Two rocking arms, one on each side of a delivery robot, swing about a common crosswise line. This piece carries both. 300 a year.

Measured along that line from the robot's middle, the same on both sides:

- The chassis holds it in 25 H7 bores from 61 to 85.3 mm. In each, an M6 set screw from below keeps it from turning.
- Each arm runs on two bronze bushes of 25 mm bore, whose flanges end at 85.5 and 150.5 mm.
- A 30 mm washer on each end keeps the arm on, with 0.2 mm of play beyond the outer flange. It must come off with a hand tool, to change a drive.
- Motion: 4° each way.
- Bending moment at each chassis bore's outer end: 80 Nm, shocks included.

One through-pin keeps both arms in line, and lets the moment from one side run into the other instead of into the chassis walls. At 80 Nm a 25 mm bar sees 80,000 / 1,534 mm³ = 52 MPa, modest for C45.

The bushes want a smooth journal, so the bar is ground to 24.97 mm (f7) over its whole length. That also lets it slide through both chassis bores from one side.

The length of 301.4 mm puts each end face 0.2 mm beyond the bush flange. The washer therefore clamps on the pin and never on the arm.

Each end has an M8 thread, 19 mm deep, for the washer's screw, and a 1 mm chamfer that leads the pin into the bores. Facing, chamfering and tapping come before grinding.

The model, in CadQuery:

```python
"""Pivot pin. One pin through the chassis carries both arms."""

import math
import cadquery as cq

PITCH = {3: 0.5, 4: 0.7, 5: 0.8, 6: 1, 8: 1.25, 10: 1.5}
HUB_Y = 148
END_TAP = 19
END_DRILL = 25
PIVOT_D = 25
PIVOT_FLOAT = 0.2
BUSH_FLANGE = (35, 2.5)
PIN_END = HUB_Y + BUSH_FLANGE[1] + PIVOT_FLOAT


def turned(profile):
    """A solid of revolution about Z from (diameter, z) corners."""
    return (
        cq.Workplane("XZ")
        .polyline([(d / 2, z) for d, z in profile])
        .close()
        .revolve(360, (0, 0), (0, 1))
    )


def drill_point(d):
    return d / 2 / math.tan(math.radians(59))


def blind_thread(d, tap, drill):
    """The room of a tapped hole, down from z = 0."""
    core = round(d - PITCH[d] + 0.01, 1)
    return turned([(0, 0), (0, -drill - drill_point(core)), (core, -drill), (core, -tap), (d, -tap), (d, 0)])


end_thread = blind_thread(8, END_TAP, END_DRILL).translate((0, 0, PIN_END))

pin = (
    cq.Workplane("XY")
    .cylinder(2 * PIN_END, (PIVOT_D - 0.03) / 2)  # f7, ground
    .faces("|Z")
    .edges()
    .chamfer(1)
    .cut(end_thread)
    .cut(end_thread.mirror("XY"))
)

result = pin
```
